- Carries the port lamp of an underwater vehicle on the front of its skid; 80 a year.
- Datum: the skid's axis, and the plane of the lamp's back. Angles run from outboard, upwards.
- Skid: a tube 31 mm across. It has screw holes at 132 degrees, level with the datum plane and 8 behind it, and at 110 degrees, 3.5 behind. An unused hole at 154 degrees, 3.5 behind, should be covered.
- Screws: 2.9 mm tapping, 16 long.
- Lamp: 29 across, axis 12 outboard and 30 above the skid's. A cable fitting, 13 across, stands out of its back in the middle. Two M3 threads sit 10 from the lamp's axis, 35 degrees each side of the line to the skid.
- Load: 100 N straight back on the lamp's centre.
- Salt water, stones.

The foot has to join a round tube to a flat lamp back at an odd angle. Printing in nylon powder gives that shape directly, and PA12 is tough enough for knocks.

A saddle, 6 thick, wraps the skid from 48 to 165 degrees and covers the spare hole. It is 22 long, to resist tipping. Each screw head has a flat 6.2 seat.

A plate, 22 wide and 6 thick, rises from the saddle behind the lamp. It ends in a round cut-out of radius 7, which lets the cable fitting pass. The weakest section runs through the two lamp screws: 100 x 8.2 / ((22 - 6.8) x 6² / 6) = 9 MPa, against about 45 for the nylon.

Ahead of the plate, the saddle is cut away to 29.6 across round the lamp, so the lamp sits close to the skid.

The part in OpenSCAD (millimetres):

```openscad
// Port lamp foot.

$fn = 96;
eps = 0.01;

SIDES = [-1, 1];  // starboard, port
SKID_Y = 70;
SKID_D = 31;
SKID_Z = SKID_D / 2;
LAMP_X = 94;
LAMP_Y = 82;
LAMP_Z = 45.5;
LAMP_L = 26;
LEG_ANGLE = 48;
PORT_FLANGE_D = 13;
FOOT_SCREWS = [[86, 0], [94, 0], [90.5, 22]];  // x, counted like LAMP_X, and degrees up from the line at 132 degrees
FOOT_T = 6;
LAMP_FLANGE = 5.5;
LAMP_RING_D = 29;
LAMP_SCREW_R = 10;
LAMP_SCREW_ANGLE = 35;

function polar(r, angle) = [r * cos(angle), r * sin(angle)];

LAMP_OFFSET = [LAMP_Y - SKID_Y, LAMP_Z - SKID_Z];

lean = atan2(LAMP_OFFSET.y, LAMP_OFFSET.x);
start = FOOT_SCREWS[0][0] - 6.5 - LAMP_X;

module saddle() {
    translate([0, 0, start])
        linear_extrude(LAMP_FLANGE + 2 - start)
            intersection() {
                circle(SKID_D / 2 + FOOT_T);
                polygon([[0, 0], polar(60, 48), polar(60, 165)]);
            }
}

module lamp_pad() {
    translate([0, 0, -FOOT_T])
        linear_extrude(FOOT_T)
            rotate(lean)
                translate([norm(LAMP_OFFSET) - 15, 0])
                    offset(r = 3)
                        square(22 - 2 * 3, center = true);
}

module through_pad(d) {
    translate([0, 0, -FOOT_T - 1])
        cylinder(d = d, h = FOOT_T + 2);
}

// A screw hole along +x, with a flat seat for the head.
module foot_screw() {
    seat = SKID_D / 2 + FOOT_T - 0.4;
    rotate([0, 90, 0]) {
        translate([0, 0, seat - FOOT_T - 1])
            cylinder(d = 3.4, h = FOOT_T + 1 + eps);
        translate([0, 0, seat])
            cylinder(d = 6.2, h = 1);
    }
}

difference() {
    union() {
        saddle();
        lamp_pad();
    }
    translate([0, 0, start - 1])
        cylinder(d = SKID_D, h = LAMP_FLANGE + 2 - start + 2);
    translate(LAMP_OFFSET) {
        cylinder(d = LAMP_RING_D + 0.6, h = LAMP_L);
        through_pad(PORT_FLANGE_D + 1);
        for (side = SIDES)
            translate(polar(-LAMP_SCREW_R, lean + side * LAMP_SCREW_ANGLE))
                through_pad(3.4);
    }
    for (screw = FOOT_SCREWS)
        translate([0, 0, screw[0] - LAMP_X])
            rotate(180 - LEG_ANGLE - screw[1])
                foot_screw();
}
```
